The motor of a drone's rotor has its windings inside and a turning bell outside. Design the shaft that carries the bell. Heights are from the lower bearing's bottom face.

- Two ball bearings with 10 mm bores sit at 0 to 6 and 21 to 27 mm. Their inner rings are 13.8 mm outside. The shaft must slide into them, since pressing would load the balls.
- A wave washer on the upper inner ring is 0.8 mm high when it gives the right preload. It holds this while a removable retaining compound sets between the shaft and both inner rings.
- The bell's web lies from 31 to 36 mm, with a 10 mm bore that must grip the shaft for good.
- The propeller hub sits on the bell. Its 10.1 mm recess is 2.5 mm deep, and an M3 screw from above pulls it down.
- From below, an M4 screw and washer retain the shaft against 100 N of lift.
- Torque passes from bell to hub directly.
- 6,200 rpm at most, in damp air. Needed: 6,000 a year.

Two different fits on the same nominal 10 mm decide how this shaft is made. The journal is 9.98 mm and slides into the bearings, where the retaining compound fills the 0.02 mm of play and keeps the rings from creeping. The stub is 10.03 mm and is pressed into the bell. Such small differences call for grinding, so the shaft is turned from 420 stainless, hardened to HRC 45 and ground on both seats. The steel also resists the damp.

Between the seats stands a 13 mm collar. Its lower face is at 27.8 mm, which leaves the washer exactly its 0.8 mm. At 13 mm it stays inside the 13.8 mm inner ring and can't rub on the seal. Its upper face is the stop for the bell.

The stub ends at 38 mm, 2 mm above the bell, and so centres the hub too. An M3 thread 11 mm deep takes the hub's screw, and an M4 thread 9 mm deep at the bottom takes the retaining screw. The two bores don't meet.

The part in CadQuery (millimetres):

```python
"""Rotor shaft. The lower bearing's bottom face, from which the brief counts heights, is at z = 16."""

import math
import cadquery as cq

PITCH = {3: 0.5, 4: 0.7}
BEARING_BORE = 10
BEARING_W = 6
BEARING_Z = (16, 37)
PRELOAD_GAP = 0.8  # for the wave washer that preloads the bearings with about 35 N
BELL_WEB = 47
SHAFT_TOP = 54


def turned(profile):
    """A turned piece about Z, from (radius, length) points."""
    return cq.Workplane("XZ").polyline(profile).close().revolve(360, (0, 0, 0), (0, 1, 0))


def tapped(size, depth):
    """A tapped hole from the origin up +Z, drilled three pitches deeper than its thread."""
    r = (size - PITCH[size]) / 2
    drilled = depth + 3 * PITCH[size]
    point = r * math.tan(math.radians(31))
    return turned([(0, -1), (size / 2, -1), (size / 2, depth), (r, depth), (r, drilled), (0, drilled + point)])


BEARING_TOP = BEARING_Z[1] + BEARING_W
JOURNAL, STUB, COLLAR_Z = BEARING_BORE / 2 - 0.01, BEARING_BORE / 2 + 0.015, BEARING_TOP + PRELOAD_GAP
SHAFT_OUTSIDE = [(JOURNAL - 0.4, BEARING_Z[0]), (JOURNAL, BEARING_Z[0] + 0.4), (JOURNAL, COLLAR_Z), (6.5, COLLAR_Z), (6.5, BELL_WEB), (STUB, BELL_WEB),
                 (STUB, SHAFT_TOP - 0.4), (STUB - 0.4, SHAFT_TOP)]

result = (
    turned(SHAFT_OUTSIDE + [(0, SHAFT_TOP), (0, BEARING_Z[0])])
    .cut(tapped(4, 9).translate((0, 0, BEARING_Z[0])))
    .cut(tapped(3, 11).rotate((0, 0, 0), (1, 0, 0), 180).translate((0, 0, SHAFT_TOP)))
)
```
